Between the two end wheels of a window robot's track, 77.5 mm apart, the belt needs backing so that it presses on the glass along its whole length. This wheel turns on a fixed 3.98 mm steel pin midway between them, at the same height, and bears on the tips of the belt's teeth, which run 11.57 mm from the pin's axis in two rows over a width of 18 mm. Frame walls stand 10.2 mm to each side of the belt's middle; the track carries 28 N, all of which may fall on this wheel, at a belt speed of 78 mm/s in damp air, and 100,000 wheels are needed a year.

It only has to roll, so it needs no teeth and no bushes. Moulded acetal slides on the steel pin by itself: 28 N and about one turn a second are a light duty.

The radius is 11.55 mm, which just meets the tooth tips. The rim is as wide as the belt and about 2 mm thick at its faces. It is cored from both sides to a 2 mm web in the middle, where the mould parts.

The bore narrows from 4.25 mm at each end to 4.04 mm in the middle. That is the draft of two core pins, and it leaves 0.06 mm on the axle at the tightest place. The load therefore sits near the middle of the bore, under the web. Hubs 8 mm across reach to ±9.8 mm and keep the rim off the frame's walls.

The part in build123d (millimetres):

```python
"""Road wheel."""

from math import radians, tan
from build123d import *

DRAFT = 0.6
LEAD_IN = 0.3
SIDES = (-1, 1)
BELT_W = 18
WHEEL_R = 12.75
BELT_TOOTH = 1.2
HUB_HALF = 9.8
ROAD_WHEEL_R = WHEEL_R - BELT_TOOTH


def outline(*corners):
    """A sketch through corners (x, y) or (x, y, radius)."""
    with BuildSketch() as sketch:
        with BuildLine():
            Polyline(*[c[:2] for c in corners], close=True)
        make_face()
        for x, y, r in [c for c in corners if len(c) == 3 and c[2]]:
            fillet(sketch.vertices().sort_by_distance((x, y, 0))[0], r)
    return sketch.sketch


def boss(d, z0, z1, draft=DRAFT, mode=Mode.ADD):
    """A round boss that is d across at z0, and narrows toward z1 by the draft."""
    tip = d / 2 - abs(z1 - z0) * tan(radians(draft))
    with Locations((0, 0, (z0 + z1) / 2)):
        if draft:
            Cone(*((d / 2, tip) if z1 > z0 else (tip, d / 2)), abs(z1 - z0), mode=mode)
        else:
            Cylinder(d / 2, abs(z1 - z0), mode=mode)


def bore(d, z0, z1, draft=0, lead=LEAD_IN):
    """A hole from its mouth at z0 to z1, with a lead-in."""
    boss(d, z0, z1, draft, Mode.SUBTRACT)
    if lead:
        boss(d + 2 * lead, z0, z0 + (lead + 0.1) * (1 if z1 > z0 else -1), 45, Mode.SUBTRACT)


def turned(*profile, mode=Mode.ADD):
    """Revolves a profile of (radius, z) about z."""
    add(revolve(Plane.XZ * outline(*profile), Axis.Z, mode=Mode.PRIVATE), mode=mode)


def cored(inner, outer, z0, z1):
    """Cores a wheel's face out between hub and rim, from z0 down to its web at z1."""
    lean = abs(z1 - z0) * tan(radians(1.5))
    turned((inner, z0), (outer, z0), (outer - lean, z1, 0.4), (inner + lean, z1, 0.4), mode=Mode.SUBTRACT)


with BuildPart() as wheel:
    for s in SIDES:
        boss(2 * ROAD_WHEEL_R, 0, s * BELT_W / 2)
        cored(4, ROAD_WHEEL_R - 2, s * BELT_W / 2, s * 1)
        boss(8, s * BELT_W / 2, s * HUB_HALF, 1.5)
        bore(4.25, s * HUB_HALF, 0, DRAFT)

result = wheel.part
```
